A sliding spool steers oil to the tilt rams of a forklift mast. Positions in mm run along its axis from the middle of the housing's bore; minus is toward the driver.

- Bore 16, with the spool matched to it; this fit alone holds the mast. Travel ±7.
- Housing edges each side: idle path shut between −2 and 2; lands from 28 to 32.5 (supply to port) and 41 to 45.5 (port to return).
- In neutral the idle path is open and both ports are closed.
- The mast can drive oil out of the front port with 40 bar. Less than 65 L/min may pass, even at full travel.
- Lever link: 6 thick, 5 pin, at −93.
- Rear: a 1/4-20 screw, and a flat end at 85 that pushes a spring seat.
- Up to 1,500 N along the axis; 207 bar.
- O-rings and wipers slide over both ends.
- 2,000 a year.

The spool needs a hard, true surface and a tough core, so it is 16MnCr5: turned, milled, case hardened, ground to 15.97 mm, then chromed and lapped to its own bore with at most 0.01 mm of play.

Five necks of 10 mm diameter carry the oil. Beside them, pairs of milled notches open first, for fine control. The feed notches stop 2 mm short of the port's edge in neutral and the drain notches 2.5 mm, which closes both ports.

The front drain neck starts 8 mm past its edge, so 7 mm of travel never uncovers it. The front port drains by its two notches alone, about 15 mm², or some 56 L/min at 40 bar.

Shallow grooves in the lands even out the pressure round the spool. Both ends taper to 14.8 mm over a 1.2 mm lead-in, so the seals slide on undamaged. The clevis slot is 6.5 mm wide. With 1,500 N, its cheeks see about 39 MPa beside the pin hole.

The part in CadQuery (millimetres):

```python
"""Tilt spool."""

from math import radians, sqrt, tan
import cadquery as cq

UNC_1_4 = (6.35, 1.27, 5.1)
END = 70
BORE_D = 16
STROKE = 7
CENTRE, WORK = (3.5, 10), (34, 39.5)  # cast chambers on both sides of the middle
EDGE_STOCK = 1.5
CENTRE_EDGE, FEED_EDGE = (chamber[0] - EDGE_STOCK for chamber in (CENTRE, WORK))
DRAIN_EDGE = WORK[1] + EDGE_STOCK
PLATE_T = 3.04
CUP_L = 13.5
CUP_FLOOR = 1.5
PACK_Y = END + PLATE_T
CHROME = 0.01
SPOOL_PLAY = 0.01  # at most, and 0.008 at least: each spool is lapped to its own bore, as this fit alone holds the load
SPOOL_D, NECK_D, NECK_R = BORE_D - SPOOL_PLAY - 2 * CHROME, 10, 1
SPOOL_TIP, SPOOL_STEP, SPOOL_TAIL = -98.5, -82, PACK_Y + CUP_L - CUP_FLOOR
CLEVIS_D, CLEVIS_SLOT, SLOT_END, PIN_Y, PIN_D, LEAD_IN = 14.8, 6.5, -83, -93, 5, 1.2
TAIL_TAP, TAIL_DRILL = 15, 17.5
BALANCE_Y, BALANCE_W, BALANCE_DEPTH = [-36.5, -14.5, 14.5, 36.5], 0.7, 0.3
NOTCH_D, NOTCH_W, NOTCH_DEPTH = 12.7, 3.175, 2.5  # opposite pairs from a No. 404 keyseat cutter, 16 mm2 a pair
NOTCH_HALF = sqrt(NOTCH_DEPTH * (NOTCH_D - NOTCH_DEPTH))
FEED_OPENS, DRAIN_OPENS, PORT_FULL, CENTRE_FULL, CENTRE_SHUTS = 2, 2.5, 5, 2.5, 6.2  # travel from neutral; between these the notches meter
CENTRE_NOTCH = CENTRE_EDGE + CENTRE_SHUTS - NOTCH_HALF
CAST_LAP = 2  # a feed neck stays so far from the centre chamber's cast flank at full stroke
CENTRE_NECK = (-CENTRE_EDGE - CENTRE_FULL, CENTRE_EDGE + CENTRE_FULL, -CENTRE_NOTCH, CENTRE_NOTCH)
FEED_NECK = (CENTRE[1] + STROKE + CAST_LAP, FEED_EDGE - PORT_FULL, FEED_EDGE - FEED_OPENS - NOTCH_HALF)
DRAIN_NECK = (DRAIN_EDGE + PORT_FULL, 55, DRAIN_EDGE + DRAIN_OPENS + NOTCH_HALF)
BRAKE_NECK = (DRAIN_EDGE + STROKE + 1, *DRAIN_NECK[1:])  # never opens all round: a sinking load or leaning mast drains by the notches alone
FRONT_FEED, FRONT_BRAKE = ((-end, -start, -notch) for start, end, notch in (FEED_NECK, BRAKE_NECK))
TILT_NECKS = [FRONT_BRAKE, FRONT_FEED, CENTRE_NECK, FEED_NECK, DRAIN_NECK]


def turned(points, plane="XZ"):
    """A round body from its half section, given as (radius, place along the axis)."""
    return cq.Workplane(plane).polyline(points).close().revolve(360, (0, 0, 0), (0, 1, 0))


def drilled(d, depth, point=140):
    """The room that a drill leaves, downward from z = 0."""
    return turned([(0, 0), (d / 2, 0), (d / 2, -depth), (0, -depth - d / 2 / tan(radians(point / 2)))])


def tapped(thread, length, depth):
    return drilled(thread[2], depth).union(cq.Workplane("XY").circle(thread[0] / 2).extrude(-length))


r, neck, clevis, groove = SPOOL_D / 2, NECK_D / 2, CLEVIS_D / 2, SPOOL_D / 2 - BALANCE_DEPTH

spool = turned(
    [(0, SPOOL_TIP), (clevis - LEAD_IN, SPOOL_TIP), (clevis, SPOOL_TIP + LEAD_IN), (clevis, SPOOL_STEP), (r, SPOOL_STEP + LEAD_IN),
     (r, SPOOL_TAIL - LEAD_IN), (clevis, SPOOL_TAIL), (0, SPOOL_TAIL)],
    "XY",
)

# necks, with rounded roots
for a, b, *_ in TILT_NECKS:
    spool = spool.cut(cq.Workplane("XZ", origin=(0, a, 0)).circle(BORE_D).circle(neck).extrude(a - b))
spool = spool.edges("%CIRCLE").edges(cq.selectors.RadiusNthSelector(0)).fillet(NECK_R)

# balance grooves
for y in BALANCE_Y:
    spool = spool.cut(cq.Workplane("XZ", origin=(0, y, 0)).circle(BORE_D).circle(groove).extrude(BALANCE_W / 2, both=True))

# metering notches
for _, _, *notches in TILT_NECKS:
    for y in notches:
        spool = spool.cut(
            cq.Workplane("XY", origin=(0, y, 0))
            .rarray(2 * (r - NOTCH_DEPTH) + NOTCH_D, 1, 2, 1)
            .circle(NOTCH_D / 2)
            .extrude(NOTCH_W / 2, both=True)
        )

# clevis slot and pin hole
spool = spool.cut(
    cq.Workplane("XY", origin=(0, SPOOL_TIP, 0))
    .slot2D(2 * (SLOT_END - SPOOL_TIP), CLEVIS_SLOT, 90)
    .extrude(BORE_D, both=True)
)
spool = spool.cut(cq.Workplane("YZ", origin=(0, PIN_Y, 0)).circle(PIN_D / 2).extrude(BORE_D / 2, both=True))

# tapped hole in the tail
result = spool.cut(
    tapped(UNC_1_4, TAIL_TAP, TAIL_DRILL)
    .rotate((0, 0, 0), (1, 0, 0), -90)
    .translate((0, SPOOL_TAIL, 0))
)
```
